- Job: the lower contact and hinge of one pole of a 10 kV switch.
- Datum: the M10 bolt's axis on the front face of an aluminium bar, 30 x 5. This one bolt fixes the part; the bar runs on 65 past it.
- Two copper blades, each 30 x 5, lie 8 apart and grip the part from both sides. They turn 50° on a 10 mm pin, 45 along the bar from the bolt and 40 off the bar's face. They end 15 behind the pin.
- A spring on the pin presses the blades with about 60 N.
- Current: 2.3 A normally, 12.5 kA for 1 s in a fault.
- The part must not turn on its bolt when the blades are thrown.
- Dry air, -45 to +40 °C.
- 450 a year.

Blades and bar must be joined by one solid conductor, so the block is milled from copper bar and silvered where the blades rub.

An 8 mm tongue fills the space between the blades. It is 40 long and 58 high, so it backs the blades' full width, which reaches 55 off the bar. The pin hole is 10.2. Beside it, (40 - 10.2) x 8 = 238 mm² remains, or 52 A/mm² in a fault, which copper stands for a second.

The foot is 8 thick. A blade's rear corner swings 21 about the pin, and the foot's face is 32 from it, so they don't touch.

One bolt alone would let the block twist. Two lips, 3 deep, stand astride the bar with 0.2 of play in all. The tongue's upper edges are bevelled by 2 to lead the blades on.

The part in build123d (millimetres):

```python
"""Pivot block."""

from functools import cache
from build123d import *

SLIP = 0.2
SHOULDER_D = 10
BAR_W = 30
BAR_HOLE = 11
BAR_END = 15
CONTACT_T, TONGUE, TONGUE_H, LEAD_IN, PIVOT_H, FOOT_LIP = 8, (25, 65), 58, 2, 40, 3
THROUGH = 4000


def span(size, middle=0):
    return middle - size / 2, middle + size / 2


def drill(plane, d, spots, depth=None):
    """Holes square to the plane: through all, or to a depth along its normal."""
    with BuildSketch(plane) as holes:
        with Locations(*spots):
            Circle(d / 2)
    extrude(holes.sketch, amount=depth or THROUGH, both=not depth, mode=Mode.SUBTRACT)


def block(xs, ys, zs, mode=Mode.ADD):
    with Locations((sum(xs) / 2, sum(ys) / 2, sum(zs) / 2)):
        Box(*(abs(b - a) for a, b in (xs, ys, zs)), mode=mode)


@cache
def make_contact_block():
    """A bolted foot with a tongue that twin blades grip; its edge is bevelled to lead them on. Lips astride the bar keep it from turning."""
    with BuildPart() as part:
        block(span(CONTACT_T), TONGUE, (0, TONGUE_H))
        chamfer(part.edges().group_by(Axis.Z)[-1].filter_by(Axis.Y), LEAD_IN)
        block(span(BAR_W + 2 * FOOT_LIP), (-BAR_END, TONGUE[1]), (-FOOT_LIP, CONTACT_T))
        block(span(BAR_W + SLIP), (-BAR_END, TONGUE[1]), (-FOOT_LIP, 0), Mode.SUBTRACT)
        drill(Plane.XY, BAR_HOLE, [(0, 0)])
    return part.part


@cache
def make_pivot_block():
    with BuildPart() as part:
        add(make_contact_block())
        drill(Plane.YZ, SHOULDER_D + SLIP, [(sum(TONGUE) / 2, PIVOT_H)])
    return part.part


result = make_pivot_block()
```
